- Cylinder block of a pneumatic middle stop for a rotary module; 200 a year.
- Datum: front face, midway between two 8 mm rods at y ±13.5. x runs to the rear, z up.
- Pistons for 25 mm bores move up to 26.5 mm to the rear from home. At home their 21.7 mm collars stop at x 18.5, and an 18 mm nose with its circlip reaches forward to x 10.9.
- Each rod needs a 10 x 6 mm bush and an 8 x 13.5 mm wiper seal at the front.
- A cover closes the rear at x 49.2: M3 screws at y 0, z ±12; 3 mm dowels at y ±13.5, z 15.7.
- Four M4 x 45 screws at y ±23.5, z ±12 run through to a host face at x 60.5 and need all the thread they can get.
- A stop plate strikes the front face outside y ±21 with up to 705 N.
- A 4 mm flag arrives at y -6.5, z 15, for a switch on two M2.5 screws, 13 mm apart.
- Air: 8 bar, one M5 feed from the side.
- Outline: 56 mm wide, z -16.5 to 19.

At 200 a year, a block milled from 6061-T6 bar and anodised needs no mould. The 25 mm bores leave 2 mm between them and at the sides, and 1 mm beside the M4 screw holes. At 8 bar even 1 mm sees only about 0.8 x 25 / (2 x 1) = 10 MPa.

The screw heads set the inside shape. Their 7.4 mm counterbores overlap the bores by 0.6 mm as seen from the front, so they stop at x 18.5, 1 mm short of the bore floors. That gives the screws 3 mm in the host. Further forward the bores narrow to 20 mm chambers, which pass the counterbores with 1.9 mm of wall.

A 22 mm recess, 1 mm deep, in each bore floor takes the piston's collar. One cross drilling joins both chambers, so a single M5 port feeds them; its open end is tapped M4 for a plug.

The step for the switch is 11.8 mm long and 7.5 mm deep. Its floor lies 1.5 mm below the flag. Four M2.5 holes let the switch sit on either side of the middle.

CAD program (build123d, mm):

```python
"""Body."""

from math import radians, tan
from build123d import *

WIDTH = 56
HEIGHT = 35.5
AXIS_Z = 16.5
TOP = HEIGHT - AXIS_Z
ROD_PITCH = 27
ROD_YS = (-ROD_PITCH / 2, ROD_PITCH / 2)
EDGE = 0.3
DRILL_POINT = 140
COARSE = {2.5: 0.45, 3: 0.5, 4: 0.7, 5: 0.8, 8: 1.25}  # ISO 261 pitches
ROD_CLEAR_D = 8.4
BUSH_D = 10
BUSH_L = 6
WIPER_D = 11.5
WIPER_GROOVE_D, WIPER_GROOVE_X = 13.5, 0.8  # closed groove behind a retaining lip
SEAL_ROOM = 2.8
BODY_L = 49.2
STEP_L, STEP_DEPTH, STEP_BLEND = 11.8, 7.5, 0.4
STEP_Z = TOP - STEP_DEPTH
BORE_D, BORE_DEPTH, BORE_LEAD = 25, 29.7, 0.4  # H8
BORE_LEAD_CONE = 60
CHAMBER_D, FRONT_WALL = 20, 10.5  # inlet chamber, clear of the counterbores
HOME_D, HOME_DEPTH = 22, 1  # the piston's collar stops in this recess of the bore's floor
CROSS_X, CROSS_Z = 10, -5.5
CROSS_L = 37
FEED_X, FEED_Z = 14, -4
PLUG_M = 4
PLUG_SUNK = 0.4
PLUG_THREAD_L = 5.5
PORT_M, PORT_THREAD_L, PORT_DRILL_L = 5, 5.5, 8.5  # ISO 16030 M5 air ports, which seal on the open face
SWITCH_M, SWITCH_X, SWITCH_YS = 2.5, 7, (-16, -3, 3, 16)
SWITCH_THREAD_L, SWITCH_DRILL_L = 4, 5.2
BOLT_PITCH_Y, BOLT_PITCH_Z = 47, 24
BOLT_SPOTS = [(y * BOLT_PITCH_Y / 2, z * BOLT_PITCH_Z / 2) for y, z in ((-1, -1), (1, -1), (1, 1), (-1, 1))]
BOLT_HOLE_D, BOLT_SINK_D = 4.3, 7.4
BOLT_SEAT_X = 18.5  # the counterbores overlap the bores, so they end a wall short of their floors
COVER_SCREW_M = 3
COVER_SCREW_ZS = (-BOLT_PITCH_Z / 2, BOLT_PITCH_Z / 2)
COVER_THREAD_L, COVER_DRILL_L = 7, 8.5
DOWEL_D, DOWEL_L, DOWEL_Z = 3, 8, 15.7  # ISO 2338 m6, one above each bore, half in the body
DOWEL_PRESS = 0.01
DOWEL_DRILL_D, DOWEL_DRILL_L = 2.8, 6
BELOW = (Align.CENTER, Align.CENTER, Align.MAX)
FRONT = (-1, 0, 0)
REAR = (1, 0, 0)
NEAR = (0, -1, 0)
FAR = (0, 1, 0)
UP = (0, 0, 1)


def facing(way, *points):
    """Places for features on a face that looks that way."""
    return Locations(*[Plane(point, z_dir=way).location for point in points])


def core_d(m):
    """Tap drill of a coarse thread."""
    return round(m - COARSE[m], 2 if m < 3 else 1)


def point_l(d):
    """Length of a drill's point."""
    return d / 2 / tan(radians(DRILL_POINT / 2))


def chamfered_hole(d, depth, lead=EDGE, cone=90):
    Hole(d / 2, depth)
    Cone(d / 2, d / 2 + lead, lead / tan(radians(cone / 2)), align=BELOW, mode=Mode.SUBTRACT)


def drilled_hole(d, depth):
    Hole(d / 2, depth)
    with Locations((0, 0, -depth)):
        Cone(0, d / 2, point_l(d), align=BELOW, mode=Mode.SUBTRACT)


def block_section(height):
    """Outline of a block whose top lies at TOP."""
    with BuildSketch(Plane.YZ) as section:
        with Locations((0, TOP - height / 2)):
            Rectangle(WIDTH, height)
        chamfer(section.vertices(), EDGE)
    return section.sketch


def end_edges(part, axis):
    groups = part.edges().group_by(axis)
    return groups[0] + groups[-1]


with BuildPart() as body:
    extrude(block_section(HEIGHT), BODY_L)
    chamfer(end_edges(body, Axis.X), EDGE)
    # Step for the proximity switch
    with BuildSketch(Plane.XZ) as step:
        Polygon((0, STEP_Z - EDGE), (EDGE, STEP_Z), (STEP_L, STEP_Z), (STEP_L, TOP - EDGE),
                (STEP_L + EDGE, TOP), (0, TOP), align=None)
        fillet(step.vertices().sort_by_distance((STEP_L, STEP_Z))[0], STEP_BLEND)
    extrude(amount=WIDTH / 2, both=True, mode=Mode.SUBTRACT)
    # Cylinder bores, inlet chambers and bush seats
    with facing(REAR, *[(BODY_L, y, 0) for y in ROD_YS]):
        chamfered_hole(BORE_D, BORE_DEPTH, BORE_LEAD, BORE_LEAD_CONE)
        Hole(HOME_D / 2, BORE_DEPTH + HOME_DEPTH)
        Hole(CHAMBER_D / 2, BODY_L - FRONT_WALL)
        Hole(ROD_CLEAR_D / 2)
    with facing(REAR, *[(FRONT_WALL, y, 0) for y in ROD_YS]):
        chamfered_hole(BUSH_D, BUSH_L)
    # Wiper seats with their grooves
    with facing(FRONT, *[(0, y, 0) for y in ROD_YS]):
        chamfered_hole(WIPER_D, WIPER_GROOVE_X)
        with Locations((0, 0, -WIPER_GROOVE_X)):
            Cylinder(WIPER_GROOVE_D / 2, SEAL_ROOM, align=BELOW, mode=Mode.SUBTRACT)
    # Mounting holes; the upper counterbores run along the step
    with facing(FRONT, *[(0, y, z) for y, z in BOLT_SPOTS]):
        Hole(BOLT_HOLE_D / 2)
        chamfered_hole(BOLT_SINK_D, BOLT_SEAT_X)
    # A plugged cross drilling joins the inlet chambers; the feed port enters the far one
    with facing(NEAR, (CROSS_X, -WIDTH / 2, CROSS_Z)):
        drilled_hole(core_d(PLUG_M), CROSS_L)
        chamfered_hole(PLUG_M, PLUG_THREAD_L, PLUG_SUNK)
    with facing(FAR, (FEED_X, WIDTH / 2, FEED_Z)):
        drilled_hole(core_d(PORT_M), PORT_DRILL_L)
        chamfered_hole(PORT_M, PORT_THREAD_L)
    # Tapped holes for the switch and the cover
    with facing(UP, *[(SWITCH_X, y, STEP_Z) for y in SWITCH_YS]):
        drilled_hole(core_d(SWITCH_M), SWITCH_DRILL_L)
        chamfered_hole(SWITCH_M, SWITCH_THREAD_L)
    with facing(REAR, *[(BODY_L, 0, z) for z in COVER_SCREW_ZS]):
        drilled_hole(core_d(COVER_SCREW_M), COVER_DRILL_L)
        chamfered_hole(COVER_SCREW_M, COVER_THREAD_L)
    # Dowels line the cover's bushes up with the bores
    with facing(REAR, *[(BODY_L, y, DOWEL_Z) for y in ROD_YS]):
        drilled_hole(DOWEL_DRILL_D, DOWEL_DRILL_L)
        chamfered_hole(DOWEL_D - DOWEL_PRESS, DOWEL_L / 2)

result = body.part
```
